Job: the rigid pipe between a blast hose and its nozzle on a blasting robot. Air at 8 bar carries abrasive through it. Take the middle of its clamp as datum, with the nozzle below.

The clamp is 22 mm high with a 36 mm bore, and operators slide the pipe through it to set the height. The nozzle's rear face sits 65 mm below datum and the hose holder's front face 119 mm above. Both have M30 x 2 internal threads and a seat 19.5 mm deep, on which lies a rubber washer 22 x 29 x 3 mm. The washer should be squeezed by about a sixth when the faces meet. The nozzle's inlet is 22 mm and the hose's bore 25 mm.

Thrust is 90 N, and up to 5 kg of hose hangs on the pipe. A guard sleeve of 35 mm bore is pushed over some of them. Make 200 a year.

Grit wears the inside, damp air rusts it, and the outside has to slide in a clamp. I turn the lance from thick 304 tube, one end at a time, and passivate it.

The body is 36 mm in diameter and 184 mm long, between shoulders that meet the nozzle and the holder. It is plain all the way, so the clamp can grip at any height and the sleeve can stretch over it. Each M30 x 2 end is 17 mm long, with its thread relief. In a 19.5 mm deep seat that leaves 2.5 mm for the 3 mm washer: a squeeze of one sixth, set by the shoulder and not by the operator's strength.

The bore is 22 mm, in line with washer and nozzle, so the stream meets no step at the nozzle. At the hose's end it does meet one, 1.5 mm all round, from 25 mm to 22 mm. The rubber washer takes the grit there, so renew it when its inner edge is worn. The hose's 25 mm would leave only 1.1 mm of wall at the 27.2 mm thread relief; 22 mm leaves 2.6 mm. The body's wall is 7 mm, but grit wears the ends too, and the 2.6 mm at the thread reliefs sets the lance's life. Measure the bore within 20 mm of each end, and scrap the lance once it is 23 mm across anywhere: even if one side took all the wear, 1.6 mm is left. Pressure and thrust are small beside these sections.

The part in build123d (millimetres):

```python
"""Lance."""

import math
from build123d import *

lance_d, lance_bore, lance_low, lance_high, lance_thread, lance_pitch, lance_thread_l = 36, 22, -65, 119, 30, 2, 17


def outline(points, plane=Plane.XY):
    """A sketch through corners (u, v) or (u, v, radius)."""
    with BuildSketch() as sketch:
        area = sum(a[0] * b[1] - a[1] * b[0] for a, b in zip(points, points[1:] + points[:1]))
        Polygon(*[p[:2] for p in points[:: 1 if area > 0 else -1]], align=None)
        for u, v, r in (p for p in points if len(p) == 3):
            fillet(sketch.vertices().sort_by_distance((u, v, 0))[0], r)
    return plane * sketch.sketch


def chamfered(corners):
    """A turned section (radius, z); a third number chamfers that corner."""
    section = []
    for before, corner, after in zip(corners[-1:] + corners, corners, corners[1:] + corners[:1]):
        if len(corner) == 2:
            section.append(corner)
            continue
        for other in (before, after):
            share = corner[2] / math.dist(corner[:2], other[:2])
            section.append(tuple(a + share * (b - a) for a, b in zip(corner[:2], other[:2])))
    return section


def turn(section, mode=Mode.ADD):
    revolve(outline(chamfered(section), Plane.XZ), Axis.Z, mode=mode)


def lance_end(z, way):
    root = lance_thread / 2 - 0.7 * lance_pitch
    return [(lance_d / 2, z, 0.5), (root, z), (root, z + way * 3), (lance_thread / 2, z + way * 3), (lance_thread / 2, z + way * lance_thread_l, 1.4), (lance_bore / 2, z + way * lance_thread_l)]


lance_section = lance_end(lance_low, -1)[::-1] + lance_end(lance_high, 1)

with BuildPart() as lance:
    turn(lance_section)

result = lance.part
```
